We need a flywheel for an exercise machine's magnetic brake, 300 a year. It turns at about 620 rpm and should have at least 0.02 kg·m² of inertia to carry the motion between steps.

It presses onto a steel hub with a 40.05 mm seat, 36 mm long, against a 46 mm shoulder. Take that shoulder as datum. A frame plate stands 61 mm away from it.

Round the outside goes an aluminium brake ring: 200 mm outside, 189.9 mm bore, 31 mm wide. Fixed magnets, 2 mm off the ring, cover the band from 10 to 30 mm from the datum, and the ring must cover that band fully. Braking heats the ring with up to 480 W, and it must not slip when hot.

Mass counts most at the rim, so the section is a heavy rim, a 12 mm web and a hub. The rim is 40 mm wide and about 19.5 mm thick. It weighs about 3.0 kg at a mean radius of 86 mm: 3.0 × 0.086² = 0.022 kg·m², enough by itself.

Cast iron is cheap mass, and sand casting suits 300 a year. The hollows have 4° of draft and 5 mm corner radii. The hub is cast solid and bored.

The ring is shrunk onto a 190 mm seat. A lip 9 mm wide and 2 mm high stops it 1 mm before the magnets' band begins. Aluminium grows more than iron, so the 0.1 mm of shrink is gone once both are about 44 °C warmer: 0.1 / (12 × 10⁻⁶ × 190). Three 3 mm pins, through the ring into the rim, then drive it.

Seat and bore are turned in one chucking, because any run-out eats into the 2 mm gap.

The model, in CadQuery:

```python
"""Flywheel. z = 0 is the middle of its width; the hub's shoulder, the datum, is at z = -20."""

from math import radians, tan
import cadquery as cq

SPRING_PIN = (3, 20)
FLY_D, FLY_W, FLY_BORE = 190, 40, 40
FLY_LIP = 194
BAND_D, BAND_W, BAND_PINS = 200, 31, (0, 120, 240)  # the pins drive the ring when it is hot
WEB, WEB_FILLET = 6, 5


def turned(*profile):
    """A round body about z from its half section (r, z)."""
    return cq.Workplane("XZ").polyline(profile).close().revolve(360, (0, 0, 0), (0, 1, 0))


def pinned(body, z, r, angles=(0,)):
    """A round body with holes for spring pins, drilled toward its axis from the radius r."""
    drill = cq.Workplane("YZ", origin=(r, 0, z)).circle(SPRING_PIN[0] / 2).extrude(-(SPRING_PIN[1] + 4))
    for a in angles:
        body = body.cut(drill.rotate((0, 0, 0), (0, 0, 1), a))
    return body


def fly_recess():
    """The cast hollow between rim and hub, with its draft."""
    w = FLY_W / 2
    lean = (w - WEB) * tan(radians(4))
    return [(75 + lean, w), (75, WEB), (34, WEB), (34 - lean, w)]


r, lip, w = FLY_D / 2, FLY_LIP / 2, FLY_W / 2
half = [*fly_recess(), (FLY_BORE / 2, w)]
rim = [(lip, -w), (lip, w - BAND_W), (r, w - BAND_W), (r, w - 1.5), (r - 0.5, w)]

wheel = turned(*[(x, -z) for x, z in half[::-1]], *rim, *half)
wheel = wheel.edges("%CIRCLE").filter(lambda e: abs(abs(e.Center().z) - WEB) < 0.01).fillet(WEB_FILLET)

result = pinned(wheel, w - BAND_W / 2, BAND_D / 2, BAND_PINS)
```
